A servo motor sticks out of the left side of a robot's elbow, and its encoder cap is the first thing a passing box would hit. Shield it from knocks from the left and from drips from above. Leave the underside open for its cables.

Two M4 threaded bosses end in one upright plane. Take the rear one as datum; the other is 69 mm forward and 56 mm down. The motor's centre lies 13 mm forward and 39 mm down. Its cap is 58 mm across and ends 4 mm inside the boss plane. Two cable sockets reach 57 mm forward of the datum. Above the motor, the housing's side stands 30 mm inside the boss plane. The plant's fitters take the guard off to reach the plugs. One per robot, 1,500 a year.

The shield needs two faces, one beside the motor and one above it, so a single bend does it. It is laser-cut from 1.5 mm DC01, bent and painted, which needs no tool of its own.

The side face is 85 by 75 mm. It runs from 8 mm behind the rear screw to 8 mm ahead of the front one, so it covers most of the cap and both sockets. It lies flat on the bosses and keeps their 4 mm gap to the cap.

The top lip is 28 mm deep over the bend. It reaches 26.5 mm inside the boss plane and stops 3.5 mm short of the housing, so it can't rub. Below and at the ends the guard is open for the cables. Two M4 screws at opposite corners hold it, and the upper hole stays clear of the bend.

The model, in CadQuery:

```python
"""Motor guard, drawn lying on the outside of its side face.

The origin is the bend's outer corner at the front end. X runs to the rear, Y down and Z toward the housing.
The brief's datum, the end of the rear boss, is at (77, 11, 1.5).
GUARD_SCREWS and GUARD_CORNER are measured on the elbow instead, forward and up from its joint.
"""

import cadquery as cq

CLEARANCE = 4.5  # M4
GUARD_SCREWS = [(108, 150), (177, 94)]
GUARD_CORNER = (185, 161)

t = 1.5
length, foot, upright = 85, 75, 28
corner = 3
foot_holes = [(GUARD_CORNER[0] - x, GUARD_CORNER[1] - z) for x, z in GUARD_SCREWS]

# bent about X
piece = (
    cq.Workplane("YZ")
    .polyline([(0, 0), (foot, 0), (foot, t), (t, t), (t, upright), (0, upright)])
    .close()
    .extrude(length)
)
piece = piece.edges("|X and <Y and <Z").fillet(2 * t)
piece = piece.edges(cq.selectors.NearestToPointSelector((length / 2, t, t))).fillet(t)

# free corners of the foot and the upright
piece = piece.edges("|Z and >Y").fillet(corner)
piece = piece.edges("|Y and >Z").fillet(corner)

holes = cq.Workplane("XY").pushPoints(foot_holes).circle(CLEARANCE / 2).extrude(t)

result = piece.cut(holes)
```
